Design the seat that anchors a swivelling conduit elbow at either end of a robot's cable conduit, 1,000 a year for indoor use. The elbow has an M40x1.5 stub 7.5 mm long, with a collar above it that reaches 25.5 mm from the axis; under the seat lies either a casting with a 42 mm mouth or a 2 mm panel with a 40 mm hole, both with four M4 threads on a 55 mm circle about the same axis. At the panel the seat must pass through a 78 mm round window in a plastic hood, and it bears only the weight and drag of the conduit and a 21 mm cable bundle.

Neither a 2 mm panel nor a cable mouth of 42 mm can hold an M40 thread, so a separate threaded ring serves both places. It is turned from 6061-T6 bar, threaded in the same work and painted.

- **Thickness 8 mm.** The 7.5 mm stub fits inside it and does not touch what lies below. The thread has just over five pitches, ample for a conduit.
- **Diameter 76 mm.** This leaves 1 mm all round in the hood's window. The upper edge has a 2 mm chamfer.
- **Sunk screws.** An M4 head on the 55 mm circle reaches in to 24 mm from the axis, under the elbow's collar at 25.5 mm. Counterbores 7.5 mm wide and 4.3 mm deep put the 4 mm heads below the face. They leave 3.75 mm of metal beside the thread.

The model, in CadQuery:

```python
"""Seat for a conduit elbow. Lies on the casting or the panel, tapped M40x1.5 for the elbow's stub."""

import cadquery as cq

CLEAR = {3: 3.4, 4: 4.5, 5: 5.5, 6: 6.6, 8: 9, 10: 11}

LID_D = 76
LID_H = 8
LID_EDGE = 2
LID_PCD = 55
LID_SINK = 4.3
CUFF_THREAD = 40
LID_SINKS = 7.5
LID_HOLES = CLEAR[4]

result = (
    cq.Workplane("XY")
    .circle(LID_D / 2)
    .extrude(LID_H)
    .faces(">Z")
    .edges()
    .chamfer(LID_EDGE)
    .faces(">Z")
    .workplane(origin=(0, 0, LID_H))
    .hole(CUFF_THREAD)
    .faces(">Z")
    .workplane(origin=(0, 0, LID_H))
    .polarArray(LID_PCD / 2, 0, 360, 4)
    .cboreHole(LID_HOLES, LID_SINKS, LID_SINK)
)
```
